At the end of a roller conveyor, cartons run against a low box folded from 2 mm steel sheet, open below. It sits across the two side rails. The box needs a firm thread over each rail, because its own edge is too thin for one.

Datum: the middle of the box's depth, 15 mm from the inside of its end wall. The inside is 88 mm deep along the travel and 37 mm high. The rail's top flange, which on one side carries a 2 mm guard sheet, is flush with the box's lower edge (there the guard is), and its hole for an M5 screw is on the datum line, 33 mm toward the arriving cartons. The screw comes from below and reaches 7 mm past the bare flange, or 5 mm past the guard.

A 15 kg carton at 0.24 m/s hits with about 250 N, up to 39 mm above the rail, and tries to tip the box over its rear edge. One pattern should serve both ends. 400 a year.

What is missing is thickness for a thread, so a small plate goes inside the box at each end, welded to it. It is laser-cut from S235, a mild steel that welds easily to the sheet.

At 87.5 mm long it is 0.5 mm shorter than the space between the front and rear walls. A folded box can come out a few tenths narrower, and a plate of the full 88 mm then wouldn't go in. The play is all at the rear, where the weld bridges it, so the hole keeps its distance from the front wall. At 30 mm wide it touches the end wall. Pushed against the front and end walls, it needs no jig to find its place along and across the box.

Nothing holds it in height. With the box upside down, a block of 37 - 6 = 31 mm under the plate keeps it flush with the box's lower edge while it is welded. Beads on that face are ground flush, since the rail lies there.

It is 6 mm thick. The screw therefore holds over at least 5 mm, one diameter of M5.

The threaded hole lies 33 mm from the middle, near the front. From there to the plate's rear edge is 76.5 mm, so a blow pulls the two screws with only 250 x 39 / 76.5 = 127 N together. The hole is central in the width, so the same plate fits left and right.

The part in FreeCAD (millimetres):

```python
"""Stop bar."""

import FreeCAD as App
import Part
from FreeCAD import Vector

CONV_REAR = -735
END_STOP_W = 92
END_STOP_T = 2
STOP_BAR_Y = -810
STOP_BAR_W = 30
STOP_BAR_T = 6
STOP_BAR_PLAY = 0.5  # at the rear: a folded box can come out a few tenths narrower
Z = Vector(0, 0, 1)


def tapped(spot, way, m, depth):
    return Part.makeCylinder(m / 2, depth, spot, way)


END_PLATE_Y = CONV_REAR + 2 * END_STOP_T
END_STOP_Y = END_PLATE_Y - END_STOP_W / 2


def stop_bar_bores():
    return tapped(Vector(0, STOP_BAR_Y - END_STOP_Y, 0), Z, 5, STOP_BAR_T)


half = END_STOP_W / 2 - END_STOP_T

bar = Part.makeBox(STOP_BAR_W, 2 * half - STOP_BAR_PLAY, STOP_BAR_T, Vector(-STOP_BAR_W / 2, -half, 0))

result = bar.cut(stop_bar_bores())
Part.show(result)
```
